The plastic body of a drive bay blank lets radio noise through. Give it a conductive shield that touches the server's metal on all four sides.

Take x back from the front plane, y from the centreline and z from mid-height, in mm. The body's box has its back at x = 11, between rails whose inner faces are at y = ±35. Its top and bottom are at z = ±6.5 from x = 4.1 back, and their rear edges are bevelled 0.4; ahead of x = 4.1 a lip rises to z = ±7.5. Two posts, 2 in diameter, stand on the back at y = −19.5 and 22.5, z = 0. The rails are 3 thick, with windows at x 10.8 to 23.3, 12 high at −y and 10 high at +y.

Metal faces lie above and below, 16.9 apart and 16.0 at worst, and slide past in x. The side walls are 76.5 apart, and the body may lie against either. Contacts along top and bottom: 6 apart at most. We build 1,000,000 a year, for air up to 45 °C.

Contacts that wipe and spring back, at this volume, suit a progressive die and 0.1 mm stainless spring steel 301. One strip makes panel and contacts, so no joint interrupts the current.

The panel lies on the box's back. A round hole locates it on one post, and a long one takes up the pitch at the other. Above and below, a flange runs forward, folds back behind the lip and climbs to a crown at z = 9.2. That is pressed 0.8 mm in a 16.9 mm gap and 1.2 mm in 16.0.

Slots divide each row into 14 fingers, mostly 3.3 mm wide at 5.2 mm pitch. A band joins their tips so that none can snag, and 0.6 mm ties keep any slot from running through two bends.

At each end a finger 9 mm high, slotted in two at −y, arches through the window and stands 0.7 mm beyond the rail, so it still touches across a 0.5 mm gap. Its foot rests behind the rail. Reliefs let it flex inward for fitting. With no force on that foot, a root bent 2° too far would lower the crown by 0.24 mm and lose the touch across that gap. So the root is bent to 52°, 4° less than the 56° at which the finger sits: the foot presses on the rail, and the rail sets the crown's height. The program draws the finger free, with its crown 1.1 mm beyond the rail.

CAD program (FreeCAD, mm):

```python
"""EMI shield."""

import math

import FreeCAD as App
import Part
from FreeCAD import Vector

OUTER = 38
HALF = 7.5
BACK, SEAT = 11, 6.5  # the shield's folds lie on the seat, level with the lip
POST_Y = (-19.5, 22.5)
POST_D = 2
STRIP, BEND_R, BEND_CLEAR = 0.1, 0.4, 0.3
PANEL_HALF = 34.8
HOLE_D, HOLE_L = POST_D + 0.2, POST_D + 0.8  # a round hole locates it, a long one takes up the posts' pitch
ROW = [(SEAT - BEND_R, 90, BEND_R), (5.5, -165, BEND_R), (6.6, -50, 1), (1.7, -17, BEND_R), (2, 0, 0)]
ROW_Y, FINGERS, PITCH, FINGER_W = 1, 12, 5.2, 3.3  # crowns give 0.8 between neighbours 16.9 apart
END_FINGER_W, END_GAP = 2.8, 0.6  # one narrower finger at each end of a row
SPINE, STUB, TIP, SLOT_R = 3.1, 1.7, 0.5, 0.25
TIE = 0.6  # bridges each slot between fold and crown, so that no slot runs through two bends
# A side finger is drawn free: its root is bent 4 degrees less than it sits, so that its foot presses on the rail
SIDE = [(33.8, -52, 1), (6.5, -54, 2), (1.9, -60, 0.8), (1.6, 80, 0.8), (2.1, 0, 0)]  # crowns 0.7 proud once fitted
SIDE_HALF, SIDE_GAP, SIDE_ROOT = 4.5, 2.5, 2
FOOT_R = 1.9  # the foot is short and the arch long, so that it springs in without a set
RELIEF_W, RELIEF_L = 0.4, 5  # lets the side fingers spring in between the rails
SIDES = (-1, 1)
ROW_HALF = ((FINGERS - 1) * PITCH + FINGER_W) / 2 + END_GAP + END_FINGER_W
SLOTS = [(ROW_Y + (i - (FINGERS - 2) / 2) * PITCH, PITCH - FINGER_W) for i in range(FINGERS - 1)]
SLOTS += [(ROW_Y + side * (ROW_HALF - END_FINGER_W - END_GAP / 2), END_GAP) for side in SIDES]

ORIGIN = Vector(0, 0, 0)
X, Y, Z = Vector(1, 0, 0), Vector(0, 1, 0), Vector(0, 0, 1)


def unit(angle):
    """The unit vector at an angle in degrees."""
    return Vector(math.cos(math.radians(angle)), math.sin(math.radians(angle)), 0)


def strip_line(profile):
    """The middle line of the strip along a profile: straights and bends in turn."""
    edges, point, heading = [], Vector(BACK + STRIP / 2, 0, 0), 90
    for straight, turn, radius in profile:
        end = point + unit(heading) * straight
        edges.append(Part.LineSegment(point, end).toShape())
        point = end
        if turn:
            swing = math.copysign(radius + STRIP / 2, turn)
            centre = point + unit(heading + 90) * swing
            middle = centre - unit(heading + 90 + turn / 2) * swing
            end = centre - unit(heading + 90 + turn) * swing
            edges.append(Part.Arc(point, middle, end).toShape())
            point, heading = end, heading + turn
    return edges


def x_at(straight, run):
    """The x of a point so far along a straight; a negative run counts back from its end."""
    return straight.valueAt(straight.FirstParameter + run % straight.Length).x


def beside(edge, part, side):
    """The point on one surface of the strip, part of the way along an edge of its middle line."""
    parameter = edge.FirstParameter + part * (edge.LastParameter - edge.FirstParameter)
    point, tangent = edge.valueAt(parameter), edge.tangentAt(parameter)
    return Vector(point.x - tangent.y * side * STRIP / 2, point.y + tangent.x * side * STRIP / 2, 0)


def bent_strip(edges, width):
    """The strip along its middle line, centred on the XY plane: out along one surface and back along the other."""
    first = point = beside(edges[0], 0, 1)
    outline = []
    for side, run, end in ((1, edges, 1), (-1, edges[::-1], 0)):
        if side == -1:
            corner = beside(run[0], 1, side)
            outline.append(Part.LineSegment(point, corner))
            point = corner
        for edge in run:
            corner = beside(edge, end, side)
            if isinstance(edge.Curve, Part.Circle):
                outline.append(Part.Arc(point, beside(edge, 0.5, side), corner))
            else:
                outline.append(Part.LineSegment(point, corner))
            point = corner
    outline.append(Part.LineSegment(point, first))
    face = Part.Face(Part.Wire([curve.toShape() for curve in outline]))
    return face.extrude(Vector(0, 0, width)).translated(Vector(0, 0, -width / 2))


def rounded_slots(length, slots, depth):
    """Cutters for slots with rounded corners, each given by its place across the row and its width."""
    cutters = []
    for y, width in slots:
        box = Part.makeBox(length, width, depth, Vector(-length / 2, y - width / 2, 0))
        corners = [edge for edge in box.Edges if abs(edge.tangentAt(edge.FirstParameter).z) > 0.5]
        cutters.append(box.makeFillet(SLOT_R, corners))
    return Part.makeCompound(cutters)


def long_hole(y, z, length, width):
    """A cutter through the panel for a slot with round ends, along Y."""
    r = width / 2
    y1, y2 = y - length / 2 + r, y + length / 2 - r
    outline = [
        Part.LineSegment(Vector(BACK, y1, z - r), Vector(BACK, y2, z - r)),
        Part.Arc(Vector(BACK, y2, z - r), Vector(BACK, y2 + r, z), Vector(BACK, y2, z + r)),
        Part.LineSegment(Vector(BACK, y2, z + r), Vector(BACK, y1, z + r)),
        Part.Arc(Vector(BACK, y1, z + r), Vector(BACK, y1 - r, z), Vector(BACK, y1, z - r)),
    ]
    return Part.Face(Part.Wire([curve.toShape() for curve in outline])).extrude(Vector(STRIP, 0, 0))


line = strip_line(ROW)
flange, ramp, fall, tail = line[2::2]

# Upper half: the row of fingers, and a short flange out to each end of the panel
shield = bent_strip(line, 2 * ROW_HALF).rotated(ORIGIN, X, 90).translated(Vector(0, ROW_Y, 0))
panel = bent_strip(strip_line([ROW[0], (STUB, 0, 0)]), 2 * PANEL_HALF).rotated(ORIGIN, X, 90)
shield = shield.fuse(panel).removeSplitter()

# Slots run from the flange round the fold and over the crown, to the band that links the fingers' ends
for level, start, end in (
    (SEAT - 1, 0, x_at(flange, SPINE)),
    (SEAT + BEND_R, 0, x_at(ramp, -BEND_CLEAR - TIE)),
    (HALF, x_at(ramp, -BEND_CLEAR), x_at(fall, -BEND_CLEAR)),
):
    cutters = rounded_slots(end - start, SLOTS, HALF)
    shield = shield.cut(cutters.translated(Vector((start + end) / 2, 0, level)))

# Notches in the band's edge
end, slope = tail.valueAt(tail.LastParameter), tail.tangentAt(tail.LastParameter)
notches = rounded_slots(2 * TIP, SLOTS, 2 * BEND_R)
notches.Placement = App.Placement(
    Vector(end.x + slope.y * BEND_R, 0, end.y - slope.x * BEND_R),
    App.Rotation(Vector(slope.x, 0, slope.y), Y, Vector(-slope.y, 0, slope.x)),
)
shield = shield.cut(notches)
shield = shield.fuse(shield.mirror(ORIGIN, Z)).removeSplitter()

# The panel's ends give way to the side fingers, which have a relief along each edge
opening_l, opening_w = 2 * (PANEL_HALF - SIDE[0][0]), 2 * SIDE_HALF + RELIEF_W
openings = []
for side in SIDES:
    corner = Vector(BACK, side * PANEL_HALF - opening_l / 2, -opening_w / 2)
    openings.append(Part.makeBox(STRIP, opening_l, opening_w, corner))
    for edge in SIDES:
        openings.append(long_hole(side * PANEL_HALF, edge * opening_w / 2, 2 * RELIEF_L, RELIEF_W))
# Holes for the posts
holes = [
    long_hole(POST_Y[0], 0, HOLE_L, HOLE_D),
    Part.makeCylinder(HOLE_D / 2, STRIP, Vector(BACK, POST_Y[1], 0), X),
]
shield = shield.cut(openings).cut(holes)

# Side fingers with round feet; a slot over its crown makes two of the near one
arch = strip_line(SIDE)[1:]
finger = bent_strip(arch, 2 * SIDE_HALF)
toe = max(finger.Faces, key=lambda face: face.CenterOfMass.x)
finger = finger.makeFillet(FOOT_R, [edge for edge in toe.Edges if edge.Length < 2 * STRIP])
start, end = x_at(arch[1], SIDE_ROOT), x_at(arch[3], -BEND_CLEAR)
gap = rounded_slots(end - start, [(0, SIDE_GAP)], 2 * OUTER).rotated(ORIGIN, X, 90)
near_finger = finger.mirror(ORIGIN, Y).cut(gap.translated(Vector((start + end) / 2, 0, 0)))

result = shield.fuse([finger, near_finger]).removeSplitter()
Part.show(result)
```
